- Foot plate for a two-post scanner gantry on a robot's deck. The gantry is built up on it and then lifted on as a unit.
- Datum: the deck's centre, x along the machine, y across.
- Below: M6 nuts in the welded frame at x = ±330, y = -90 and 22. Between them the deck gives no support.
- Above: posts at x = -359 and 135, y = -20. Each takes one M5 screw from below, 24.5 mm behind its centre, and an angle foot with two M6 screws from above at 52 mm to its right, y = -21 and -1.
- A cable duct is bonded on top, x = -400 to 248, y = -106 to -66. It covers one of the frame bolts.
- A battery begins at y = 55.
- Each post presses down with up to 300 N.
- Outdoors; 20 a year.

The plate must bridge 660 mm between the frame's nuts, with one post standing in the open span. I use 12 mm 6061-T6, 780 × 146 mm, laser-cut, then tapped and counterbored.

With 300 N at x = 135 the bending moment is 300 × 465 × 195 / 660 = 41 N·m. That is 12 MPa, and the plate sags about 0.9 mm, so stiffness sets the thickness and not strength. It also gives the M6 threads for the feet two diameters of metal.

The front edge at y = -110 carries the whole duct. The rear edge at y = 36 stays 19 mm from the battery.

Frame bolts sit in counterbores 8 mm deep, so their heads lie below the surface and the duct can run over one of them. Their holes are 7.5 mm, to give the bolts 0.75 mm each way for a welded frame. The counterbores are 12 mm across, because the usual 11 mm would stop the 10 mm heads after 0.5 mm. The M5 screws under the posts are sunk 6 mm from below, so the plate lies flat on the deck.

The part in FreeCAD (millimetres):

```python
"""Rear base."""

import FreeCAD as App
import Part
from FreeCAD import Vector

UP = (0, 0, 1)
DOWN = (0, 0, -1)
CLEAR = {3: 3.4, 4: 4.5, 5: 5.5, 6: 6.6, 8: 9, 10: 11}
COUNTERBORE = {3: 6.5, 4: 8, 5: 9.5, 6: 11}


def level(points, z):
    return [(p[0], p[1], z) for p in points]


CROSS_X = 330
SKIN_HOLE = 7.5
CROSS_NUTS = (-390, -90, 22, 90, 210)
SECTION = 40
BASE_T = 12
REAR_Y = -20
REAR_POSTS = (-359, 135)
REAR_BASE = (-420, 360, -110, 36)
BASE_R = 6
REAR_BASE_BOLTS = [(i * CROSS_X, y) for i in (-1, 1) for y in CROSS_NUTS[1:3]]
FOOT_LOWER = (-1, 19)
FOOT_LOWER_X = 32
TAIL_SCREW_Y, BASE_SINK, BASE_BOLT_SINK = 24.5, 6, 8
BASE_BOLT_BORE = 12  # lets the 10 mm heads move as far as the bolts can in their holes


def holes(shape, points, way, d, depth):
    return shape.cut([Part.makeCylinder(d / 2, depth, Vector(*p), Vector(*way)) for p in points])


def counterbores(shape, points, way, size, sink, depth):
    shape = holes(shape, points, way, CLEAR[size], depth)
    return holes(shape, points, way, COUNTERBORE[size], sink)


def foot_screws(posts, y):
    return [(x + SECTION / 2 + FOOT_LOWER_X, y + dy, BASE_T) for x in posts for dy in FOOT_LOWER]


def tail_screws(posts, y):
    return [(x, y + TAIL_SCREW_Y, 0) for x in posts]


bolts = REAR_BASE_BOLTS
posts = REAR_POSTS
y = REAR_Y

x0, x1, y0, y1 = REAR_BASE
plate = Part.makeBox(x1 - x0, y1 - y0, BASE_T, Vector(x0, y0, 0))
corners = [e for e in plate.Edges if e.BoundBox.ZLength > BASE_T / 2]
plate = plate.makeFillet(BASE_R, corners)

plate = holes(plate, level(bolts, BASE_T), DOWN, SKIN_HOLE, BASE_T)
plate = holes(plate, level(bolts, BASE_T), DOWN, BASE_BOLT_BORE, BASE_BOLT_SINK)
plate = holes(plate, foot_screws(posts, y), DOWN, 6, BASE_T)
plate = counterbores(plate, tail_screws(posts, y), UP, 5, BASE_SINK, BASE_T)

result = plate
Part.show(result)
```
